- Keeps the heat of a 400 °C cutting blade from the steel bar that carries it, and from the air seals further down.
- Datum: centre of the bar's top face, z up, y to the rear. Bar and blade base are both 50 × 12.7 mm.
- Up to 5 mm is free between them.
- Two bosses stand on the bar at x = ±10: 7 mm wide, 2 mm high. They must not touch the blade.
- M3 screws pass at x = ±19, y = −1.8. Pins of 2.5 mm pass at x = 0 and −16, y = 3.5.
- The blade is clamped down through this part by springs. Cutting adds up to 1960 N at the rear edge.
- One needed per tool, 400 a year.

Epoxy and phenolic laminates char at 400 °C, and a brittle ceramic plate would dislike a load on its edge. Silicone-bonded mica is rated for 500 °C and comes in flat sheet, so I have the part drilled and routed from 4 mm stock. At this volume a die isn't needed.

The outline follows the bar, 50 × 12.7 mm, to support the blade right to the rear edge, where the cut presses. After the holes about 520 mm² remain, and 1960 N gives 3.8 MPa on average, with several times that at the edge.

Four millimetres leave 2 mm of air above the bosses. If the mica conducts 0.3 W/m·K, 200 K across it passes 0.3 × 0.00052 / 0.004 × 200 = 8 W.

The holes are all loose: 7.2 mm round the bosses, 3.4 mm for the screws and 2.7 mm for the pins. The plate locates nothing.

The part in CadQuery (millimetres):

```python
"""Insulator. Mica plate that keeps the blade's heat from the rods and their seals."""

import cadquery as cq

M3_CLEAR = 3.4
ROD_PITCH = 20
FRAME_T = 12.7
BLADE_L = 50
INSULATOR_T = 4
BOSS_HOLE = 7.2
BLADE_SCREW_PITCH = 38
BLADE_SCREW_Y = -1.8
PIN_XS = (0, -16)
PIN_Y = 3.5
PIN_CLEAR = 2.7


def pair(pitch):
    return (-pitch / 2, pitch / 2)


BLADE_SCREWS = [(x, BLADE_SCREW_Y) for x in pair(BLADE_SCREW_PITCH)]
PINS = [(x, PIN_Y) for x in PIN_XS]
RODS = [(x, 0) for x in pair(ROD_PITCH)]

insulator = (
    cq.Workplane("XY")
    .rect(BLADE_L, FRAME_T)
    .extrude(INSULATOR_T)
    .cut(cq.Workplane("XY").pushPoints(BLADE_SCREWS).circle(M3_CLEAR / 2).extrude(INSULATOR_T))
    .cut(cq.Workplane("XY").pushPoints(PINS).circle(PIN_CLEAR / 2).extrude(INSULATOR_T))
    .cut(cq.Workplane("XY").pushPoints(RODS).circle(BOSS_HOLE / 2).extrude(INSULATOR_T))
)

result = insulator
```
